- Cover for a drone's survey sensors, which hang below a quick-mount shoe. 100 a year.
- Datum: the shoe's underside, z = 0; y aft from the laser's axis.
- Shoe: four M3 screws at x ±7, y 2.8 and 20.8, clamp through the roof into the sensors' chassis, which carries the load.
- Laser head: 61 wide, y ±32.4. Other units reach y 62, with looped leads behind them. All go in from below, together.
- A heat sink, 22 × 86, stands on the head's front, centred at z −50.5. Its fins need open air.
- A flat cover closes the underside at z −95.8.
- Sockets at y 46.8: Ø9 left at z −17, Ø12 right at z −20. Rear: Ø6.5 at x −22, z −17.
- A lamp and a vent, each Ø3.2, on top.
- About 15 W of heat; dust and light drizzle.

The chassis carries the sensors, so this is only a skin and can be light: sintered PA12, 1.2 mm thick, painted. The roof is clamped between shoe and chassis by the four screws, which puts it in compression there.

The box is 90 × 112 mm in plan, which leaves room beside and behind the sensors for sockets and looped leads. Corners of 16 mm radius stiffen the thin walls.

The heat sink is fixed to the laser head, so its slot in the front wall is 22.8 mm wide and open at the bottom. Sensors and fins then slide out downward as one, with nothing to unscrew in front. Seven slots, 20 × 2.4 mm, in each side let warm air out. They also let some spray in, so the units inside must be cased, and drizzle has to be tested.

Four bosses, 6.4 mm across and 9 mm high, stand near the corners and take the cover's tapping screws.

The model, in CadQuery:

```python
"""Scanner housing. The brief's datum, the shoe's underside on the laser's axis, lies here at y = -130.8, z = 163; left is +x."""

import cadquery as cq

SMA_HOLE = 6.5
CLEAR = {2: 2.4, 2.5: 2.9, 3: 3.4, 4: 4.5}
SCANNER_W, SCANNER_Y, SCANNER_Z, SCANNER_R, SCANNER_WALL = 90, (-171, -59), (66, 163), 16, 1.2
HEAD_Y = -98.4
CHASSIS_TOP = SCANNER_Z[1] - SCANNER_WALL
SHOE_SCREWS = [(x, y) for y in (-110, -128) for x in (7, -7)]
COVER_SCREWS = [(x, y) for y in (-161, -69) for x in (40, -40)]
SINK = (22, 10, 86)
SINK_Z = 112.5
STATUS_LAMP, BREATHER = (0, -153), (-40, -160)
SCANNER_PLUGS = {"power": ((SCANNER_W / 2, -84, 146), (1, 0, 0), 9), "data": ((-SCANNER_W / 2, -84, 143), (-1, 0, 0), 12), "antenna": ((-22, SCANNER_Y[1], 146), (0, 1, 0), SMA_HOLE)}


def block(x, y, z):
    """A box between the limits x, y and z; one number is a centred width."""
    spans = [v if isinstance(v, tuple) else (-v / 2, v / 2) for v in (x, y, z)]
    return cq.Workplane("XY", origin=tuple(sum(s) / 2 for s in spans)).box(*(s[1] - s[0] for s in spans))


def on_scanner(socket):
    """A socket's place on the housing, with its z outward and its x along the plug's lead."""
    place, out, _ = SCANNER_PLUGS[socket]
    return cq.Plane(origin=place, xDir=(0, 0, 1) if out[1] else (0, 1, 0), normal=out)


def scanner_body(inset, z0, z1):
    y = (SCANNER_Y[0] + inset, SCANNER_Y[1] - inset)
    return block(SCANNER_W - 2 * inset, y, (z0, z1)).edges("|Z").fillet(SCANNER_R - inset)


foot = SCANNER_Z[0] + SCANNER_WALL
housing = (
    scanner_body(0, foot, SCANNER_Z[1])
    .faces(">Z").edges().fillet(1.2)
    .cut(scanner_body(SCANNER_WALL, foot, CHASSIS_TOP))
)

posts = cq.Workplane("XY", origin=(0, 0, foot)).pushPoints(COVER_SCREWS).circle(6.4 / 2).extrude(9)
pilots = cq.Workplane("XY", origin=(0, 0, foot)).pushPoints(COVER_SCREWS).circle(1.7 / 2).extrude(9)
housing = housing.union(posts).cut(pilots)

top = cq.Workplane("XY", origin=(0, 0, CHASSIS_TOP))
housing = housing.cut(top.pushPoints(SHOE_SCREWS).circle(CLEAR[3] / 2).extrude(SCANNER_WALL))
housing = housing.cut(top.pushPoints([STATUS_LAMP, BREATHER]).circle(3.2 / 2).extrude(SCANNER_WALL))

# the heat sink's slot is open below, so that the sensors come out with it
housing = housing.cut(block(SINK[0] + 0.8, (SCANNER_Y[0], SCANNER_Y[0] + 3), (foot, SINK_Z + SINK[2] / 2 + 0.4)))

# sockets, and cooling slots in the sides
for socket, (_, _, d) in SCANNER_PLUGS.items():
    housing = housing.cut(cq.Workplane(on_scanner(socket)).workplane(offset=-3).circle(d / 2).extrude(4))
slots = (
    cq.Workplane("YZ", origin=(0, HEAD_Y + 13, SINK_Z))
    .rarray(1, 6, 1, 7)
    .slot2D(20, 2.4)
    .extrude(SCANNER_W, both=True)
)
housing = housing.cut(slots)

result = housing
```
